The inner ring of a slewing bearing has a radial hole, 21 mm in diameter, through which its 20 mm balls are loaded; this part closes that hole. Measured as radii from the bearing's axis, the ring's bore is at 90 mm, its outside at 163 mm and the ball centres at 165 mm. A 6 mm dowel parallel to that axis crosses the middle of the hole at 112 mm. The balls pass slowly in grease, with up to 4.6 kN on each in the race beside the hole, and must not meet a step. A mechanic has to be able to pull the part out from the bore. 200 are needed a year.

The plug must fill the hole without becoming a weak patch of raceway. It is therefore kept out of the load: a 20 mm round scoop across its outer end lies 0.5 mm back from the balls at its middle and, as it is straight and the race curved, 0.14 mm at the hole's edges, so they cross the gap carried by their neighbours. Since no ball bears on it, it is turned from 42CrMo4 and left unhardened.

At 20.97 mm it slides into the hole with 0.03 mm of play. It is 69 mm long, from radius 91 to 160 mm, so neither end stands out of the ring. The reamed 6 mm cross hole takes the dowel, which holds the plug in place and keeps the scoop in line with the race. An M6 thread, 10 mm deep in the inner end, takes a puller screw and stops short of the cross hole.

The part in CadQuery (millimetres):

```python
"""Filling plug, from its inner end: z = 0 lies at radius 91 in the ring, z runs outward and x along the bearing's axis."""

import cadquery as cq

PITCH = {3: 0.5, 4: 0.7, 5: 0.8, 6: 1, 8: 1.25, 10: 1.5, 12: 1.75}
TAP_DRILL = {3: 2.5, 4: 3.3, 5: 4.2, 6: 5, 8: 6.8, 10: 8.5, 12: 10.2}
RUN_OUT = 2.5  # pitches of drilled hole under a blind thread
BALL_D = 20
BALL_PCD = 330
FILL_D = 21
FILL_PIN_R = 112
FILL_PIN_D = 6
PLUG_FROM, PLUG_TO, PLUG_RELIEF, PLUG_THREAD = 91, 160, 0.5, 10  # the first two are radii in the ring


def tap(size, depth):
    """A blind thread, with its run-out."""
    thread = cq.Workplane("XY").circle(size / 2).extrude(depth)
    core = cq.Workplane("XY").circle(TAP_DRILL[size] / 2).extrude(depth + RUN_OUT * PITCH[size])
    return thread.union(core)


plug = (
    cq.Workplane("XY")
    .circle((FILL_D - 0.03) / 2)
    .extrude(PLUG_TO - PLUG_FROM)
    .faces("<Z or >Z")
    .edges()
    .chamfer(0.5)
)

# its share of the raceway, relieved
raceway = (
    cq.Workplane("XZ")
    .center(0, BALL_PCD / 2 - PLUG_RELIEF - PLUG_FROM)
    .circle(BALL_D / 2)
    .extrude(FILL_D, both=True)
)
pin_hole = (
    cq.Workplane("YZ")
    .center(0, FILL_PIN_R - PLUG_FROM)
    .circle(FILL_PIN_D / 2)
    .extrude(FILL_D, both=True)
)

plug = plug.cut(raceway).cut(pin_hole)
plug = plug.cut(tap(6, PLUG_THREAD))  # puller thread

result = plug
```
